Raise a small solenoid lock so that its bolt meets the lid of a robot's medicine box. The lock is 40 mm long along the bolt, 22 wide and 22 high, with two M3 threads in its underside, 12 mm to each side of its middle. That underside must lie 77 mm above an 8 mm aluminium plate. The plate has two 4.5 mm holes straight below those threads, and its screws come from underneath. Along the bolt there are 44 mm of room, between the box and a screw head. The lid's gasket pushes the bolt up with up to 12 N, 33 mm from the lock's middle, and the bolt must not give way noticeably. Quantity: 300 a year.

A channel lying on its side gives a foot, a wall and a shelf from one piece of sheet: 2 mm S235, laser cut, bent twice and zinced. It is 40 mm wide like the lock and 77 high. The wall lies below the lock and 4 mm outside its side, so the lock stands wholly on the flat of the shelf, 2 mm short of the bend.

Two clinch nuts in the foot take the M4 screws from below, so nobody has to hold loose nuts under the shelf with a spanner. The shelf's two 3.4 mm holes lie exactly over them, so a long 2 mm key passes through the nuts and reaches the lock's screws.

The bolt's 12 N act 16 mm from the wall: 192 N mm. Over 75 mm of wall, 40 x 2 in section, the shelf turns by 0.0026 rad and lifts the lock's middle by 0.04 mm. The lid pushes 33 mm along the bolt from there. Those 396 N mm twist shelf and foot, each over 16 mm, by 0.0015 rad together, which adds 0.05 mm. So the bolt rises by about 0.1 mm where it holds the lid, too little to notice.

The part in FreeCAD (millimetres):

```python
"""Latch bracket.

x runs along the bolt, and x = y = 0 is the lock's middle. z counts from the floor under the robot: the plate's top lies at 794, the lock's underside at 871.
"""

import FreeCAD as App
import Part
from FreeCAD import Vector

LID_AXIS = (50, 882)
CLEAR = {3: 3.4, 4: 4.5, 5: 5.5, 6: 6.6, 8: 9}
CLINCH_HOLE = 5.4
SHEET = 2
TRAY_PLATE_Z = 786
TRAY_PLATE_T = 8
LATCH, LATCH_WEB = (40, 22, 22), 16


def block(width, front, back, bottom, top, radius):
    """A box centred on x, with its two back edges along x rounded."""
    box = Part.makeBox(width, back - front, top - bottom, Vector(-width / 2, front, bottom))
    edges = [e for e in box.Edges if abs(e.CenterOfMass.x) < 1e-6 and abs(e.CenterOfMass.y - back) < 1e-6]
    return box.makeFillet(radius, edges)


UP = Vector(0, 0, 1)
TRAY_PLATE_TOP = TRAY_PLATE_Z + TRAY_PLATE_T
LATCH_FEET = (-12, 12)
LATCH_Z = LID_AXIS[1] - LATCH[2] / 2

low, high = TRAY_PLATE_TOP + SHEET / 2, LATCH_Z - SHEET / 2
holes = [(CLINCH_HOLE, Vector(x, 0, low)) for x in LATCH_FEET] + [(CLEAR[3], Vector(x, 0, high)) for x in LATCH_FEET]

front = -LATCH[1] / 2
outside = block(LATCH[0], front, LATCH_WEB + SHEET / 2, TRAY_PLATE_TOP, LATCH_Z, 2 * SHEET)
# the inside runs past the open front and both sides
inside = block(LATCH[0] + 2, front - 1, LATCH_WEB - SHEET / 2, TRAY_PLATE_TOP + SHEET, LATCH_Z - SHEET, SHEET)

bracket = outside.cut(inside)
for d, at in holes:
    bracket = bracket.cut(Part.makeCylinder(d / 2, 2 * SHEET, at - UP * SHEET, UP))

result = bracket.removeSplitter()
Part.show(result)
```
